This panel covers the front half of a laser cutter's left side and keeps dust and hands out of the frame. It runs from y = 370 mm, measured from the machine's front, to a second panel at y = 2460. The frame's outer face is upright, from 170 to 625 mm above the floor, and open from 270 to 475 mm, between its two tubes. M6 screws are available in that face at a height of 220 mm, and in the frame's flat top 24 mm in from the face, all at y = 650, 1180, 1710 and 2240. On the top, a rail seat begins 45 mm in. A moving bellows passes above: its hem is 7 mm up at the outer edge, 1 mm in from the face, and rises inward to about 26 mm over the screws. Scrap drawers close against the panel's outside up to 200 mm above the floor. It gets knocks and hot dust; 200 are made a year.

The bellows leaves room for either thickness. Under its outer edge, 2 mm sheet keeps 5 mm free and 3 mm sheet would keep 4 mm; the button heads, 3.3 mm high, stand further in under the higher hem and clear it by over 10 mm. Weight decides: the panel is hung by hand, and has 16 kg in 2 mm sheet against 24 kg in 3 mm.

So the panel is 2 mm DC01, laser-cut, bent once and powder-coated. A 38 mm lip hooks over the frame's top and takes four screws from above. It ends 36 mm in from the frame's face, 9 mm short of the rail seat. While the screws go in, the lip carries the panel.

Four more screws hold the lower edge. Their holes are 7.6 mm against 6.6 mm in the lip, to take up the tolerance of bend and frame. At 220 mm their heads stay above the drawer fronts.

The length of 2089.75 mm leaves a narrow joint to the next panel.

CAD program (CadQuery, mm):

```python
"""Front left cladding."""

import cadquery as cq

CLEAR = {3: 3.4, 4: 4.5, 5: 5.5, 6: 6.6, 8: 9}  # ISO 273, medium
SKIN = 2
HALF = 1100
UNDER = 170
FRAME_FRONT, FRAME_REAR, FRAME_TOP = 370, 4640, 625
FRAME_MID = (FRAME_FRONT + FRAME_REAR) / 2
BASE_TUBE = (200, 100, 6)
FRAME_X = HALF - SKIN
BASE_TOP = UNDER + BASE_TUBE[1]
BASE_Z = (UNDER + BASE_TOP) / 2
CLADDING_JOINT, CLADDING_LIP, CLADDING_SCREW_X = 2460, 38, 1074  # two lengths a side, for the brake
CLADDING_Y = [FRAME_MID + 530 * (k - 3.5) for k in range(8)]


def cladding(start, end):
    """A left-hand panel, from the side frame's outer face."""
    stations = [y for y in CLADDING_Y if start < y < end]
    panel = (
        cq.Workplane("XZ", origin=(0, start, 0))
        .moveTo(-SKIN, UNDER)
        .lineTo(-SKIN, FRAME_TOP - SKIN)
        .tangentArcPoint((2 * SKIN, 2 * SKIN))
        .lineTo(CLADDING_LIP - SKIN, FRAME_TOP + SKIN)
        .lineTo(CLADDING_LIP - SKIN, FRAME_TOP)
        .lineTo(SKIN, FRAME_TOP)
        .tangentArcPoint((-SKIN, -SKIN))
        .lineTo(0, UNDER)
        .close()
        .extrude(start - end)
    )
    lip_holes = (
        cq.Workplane("XY", origin=(0, 0, FRAME_TOP))
        .pushPoints([(FRAME_X - CLADDING_SCREW_X, y) for y in stations])
        .circle(CLEAR[6] / 2)
        .extrude(SKIN)
    )
    base_holes = (
        cq.Workplane("YZ", origin=(-SKIN, 0, 0))
        .pushPoints([(y, BASE_Z) for y in stations])
        .circle((CLEAR[6] + 1) / 2)
        .extrude(SKIN)
    )
    return panel.cut(lip_holes).cut(base_holes)


result = cladding(FRAME_FRONT, CLADDING_JOINT - 0.25)
```
